The motor of a small belt stage needs a plate between it and the belt housing, so that it can be shifted to tension the belt.

All sizes in mm from the motor's axis. The motor is a NEMA 23: pilot 38.1 across and 1.6 high, flange 5 thick with 5.1 holes at ±23.57 both ways, reached only from the motor's side. It weighs 1.05 kg, gives up to 1.9 N·m, and its belt pulls upward with up to 170 N.

The housing offers a flat face 67.6 wide, from 34 below the axis to 28.5 above. It has vertical slots for M4 screws at ±24 across, 11 above and below the axis, reached only from the housing's side. The shift is 2 up or down. Over the plate, the housing's underside lies 33 above the axis. Between motor and housing there is room for 10. Yearly need: 50.

Both sets of screws come from outside, the motor's from one side and the housing's from the other, so all eight threads are in the plate: four M5 and four M4, right through. At 8 mm thick, an M5 x 12 through the 5 mm flange still engages 7 mm.

The outline follows the housing's face, 67.6 x 62.5. Its top edge is 28.5 above the axis, so with the motor shifted up by 2 it still clears the housing above it by 2.5.

A bore of 38.2 centres the motor by its pilot, with a 0.5 lead-in on the motor's side. Bore and threads are milled in one set-up from 6061, because the pilot and the screw pattern must agree. The other face is then cut to thickness. Friction under the four M4 screws holds the belt's 170 N.

The model, in CadQuery:

```python
"""Motor plate."""

import cadquery as cq

LEAD_IN = 0.5
AXIS_Z = 97  # the belt's upper pulley axis, over the plate's lower edge; FOOT_TOP and TENSION_SCREWS count from this axis
BELT_PITCH = 3
BELT_TEETH = 66
PULLEY_TEETH = 24
BELT_CENTRES = (BELT_TEETH - PULLEY_TEETH) * BELT_PITCH / 2
MOTOR_Z = AXIS_Z - BELT_CENTRES
FOOT_HALF = 33.8
FOOT_TOP = -34.5
TENSION_SCREWS = [(y, -BELT_CENTRES + z) for y in (-24, 24) for z in (-11, 11)]
MOTOR_PLATE_T, PILOT_PLAY = 8, 0.1  # parted from the housing to tension the belt
MOTOR_HOLES = 47.14
MOTOR_PILOT = 38.1

bottom, top = -MOTOR_Z, FOOT_TOP + BELT_CENTRES

plate = (
    cq.Workplane("YZ")
    .moveTo(0, (bottom + top) / 2)
    .rect(2 * FOOT_HALF, top - bottom)
    .moveTo(0, 0)
    .circle((MOTOR_PILOT + PILOT_PLAY) / 2)  # NEMA 23 pilot
    .extrude(-MOTOR_PLATE_T)
    .faces(">X")
    .edges("%CIRCLE")
    .chamfer(LEAD_IN)
)

# motor screws, M5
plate = (
    plate.faces(">X")
    .workplane(origin=(0, 0, 0))
    .rarray(MOTOR_HOLES, MOTOR_HOLES, 2, 2)
    .hole(5)
)

# tension screws, M4
plate = (
    plate.faces(">X")
    .workplane(origin=(0, 0, 0))
    .pushPoints([(y, z + BELT_CENTRES) for y, z in TENSION_SCREWS])
    .hole(4)
)

result = plate
```
